A line-following robot reads the floor with five small reflectance sensors under its nose. This board carries them, below the round main board.

Positions are from the robot's centre, nose toward -y:
- A 2 x 7 pin strip at 2.54 mm pitch, centred at (0, -49.8), is the only support and connection. It holds the board 8 mm below the main board.
- Sensors sit on a 55 mm radius, at 0, ±12 and ±30 degrees from the nose.
- Two 3 mm lamps, leads 2.54 mm apart along the arc, sit on the same radius at ±21 degrees. They point down and touch the floor when the robot brakes.
- The main board's edge, at 60 mm radius, must meet obstacles first.
- Quantity: 2,000 a year.

Everything lies on or near one arc, so the board is a slice of a disc. Its front edge has a 58 mm radius: 3 mm beyond the sensor centres, and 2 mm behind the main board's edge, which takes the bumps.

The back edge is straight at y = -42, behind the pin strip. A width of 68 mm leaves 6.5 mm outside the outermost sensor centres, which lie at x = ±27.5. Corners are rounded to 1 mm.

It is routed from 1.6 mm FR4, and the pin strip is soldered straight into it. Fourteen 1.0 mm holes take the strip and four more take the lamps' leads. The lamps can then sit with their flanges on the underside, so a touch on the floor pushes on the board and not on the solder joints alone.

CAD program (build123d, mm):

```python
"""Sensor board."""

import math
from build123d import *

SIDES = (1, -1)  # left, right
GEARBOX_L = 9
CAN_L = 15
TAGS_APART = 7
TAG_L = 1.5
CAN_END = -GEARBOX_L - CAN_L
GEARBOX_X = 39.7
BOARD_D, BOARD_T = 120, 1.6
PIN_HOLE = 1
SMALL_HOLE = 0.8
TAG_HOLE = 1.2
SENSOR_BOARD_D, SENSOR_BOARD_W, SENSOR_BOARD_BACK, SENSOR_BOARD_CORNER = 116, 68, -42, 1  # soldered under the nose, set back 2 mm from the edge
SENSOR_R = 55
SKID_ANGLE = 21
PITCH = 2.54
HOLDER_Y = (-29.2, 32.6)
RECESS_X = 28.1
STRIP_T = 0.3
LEGS_APART = 4.4
LEG_X = -RECESS_X - STRIP_T / 2
LCD_Y = 13.4
BUZZER_AT = (43.7, -28.2)
BUZZER_PINS = 6.5
LED_AT = {"green": [(-16, -48.3)], "red": [(16, -48.3), (46.2, 25.8)]}
SWITCH_AT = (38.4, 27.2)
SWITCH_PITCH = 2
SWITCH_ROWS = 5
ISP_AT, RADIO_AT, NOSE_AT = (-43.1, -26.8), (-44, 26.2), (0, -49.8)
JUMPER_AT = [(-11.1, -10.9), (6.7, -10.9)]
CRYSTAL_AT, CRYSTAL_PINS = (-32, -18.4), 4.88
MOTOR_PAD_X = GEARBOX_X + CAN_END - TAG_L / 2 - 1


def grid(at, columns, rows=1, dx=PITCH, dy=PITCH, turn=0):
    """The middles of a field of pins, column by column."""
    spots = [Vector((i - (columns - 1) / 2) * dx, (k - (rows - 1) / 2) * dy).rotate(Axis.Z, turn) for i in range(columns) for k in range(rows)]
    return [(at[0] + p.X, at[1] + p.Y) for p in spots]


PINS = {
    "display": (PIN_HOLE, grid((0, LCD_Y), 7, 2)),
    "nose": (PIN_HOLE, grid(NOSE_AT, 7, 2)),
    "isp": (PIN_HOLE, grid(ISP_AT, 3, 2)),
    "radio": (PIN_HOLE, grid(RADIO_AT, 6)),
    "switch": (PIN_HOLE, grid(SWITCH_AT, 3, 2, dx=SWITCH_PITCH, dy=SWITCH_ROWS)),
    "buzzer": (PIN_HOLE, grid(BUZZER_AT, 2, dx=BUZZER_PINS)),
    "crystal": (SMALL_HOLE, grid(CRYSTAL_AT, 1, 2, dy=CRYSTAL_PINS)),
    **{f"jumper {k}": (PIN_HOLE, grid(at, 2)) for k, at in enumerate(JUMPER_AT)},
    **{f"lamp {k}": (PIN_HOLE, grid(at, 1, 2)) for k, at in enumerate(LED_AT["green"] + LED_AT["red"])},
    **{f"motor {k}": (PIN_HOLE, grid((s * MOTOR_PAD_X, 0), 1, 2, dy=TAGS_APART)) for k, s in enumerate(SIDES)},
    **{f"holder {k}": (TAG_HOLE, grid((LEG_X, y), 1, 2, dy=LEGS_APART)) for k, y in enumerate(HOLDER_Y)},
}
SKID_AT = [(s * SENSOR_R * math.sin(math.radians(SKID_ANGLE)), -SENSOR_R * math.cos(math.radians(SKID_ANGLE)), s * SKID_ANGLE) for s in SIDES]
SKID_PINS = [grid((x, y), 2, turn=turn) for x, y, turn in SKID_AT]


def sensor_board_outline():
    with BuildSketch() as outline:
        Circle(SENSOR_BOARD_D / 2)
        with Locations((0, SENSOR_BOARD_BACK)):
            Rectangle(SENSOR_BOARD_W, BOARD_D, align=(Align.CENTER, Align.MAX), mode=Mode.INTERSECT)
        fillet(outline.vertices(), SENSOR_BOARD_CORNER)
    return outline.sketch


with BuildPart() as board:
    extrude(sensor_board_outline(), amount=BOARD_T)
    with Locations(*PINS["nose"][1], *SKID_PINS[0], *SKID_PINS[1]):
        Hole(PIN_HOLE / 2)

result = board.part
```
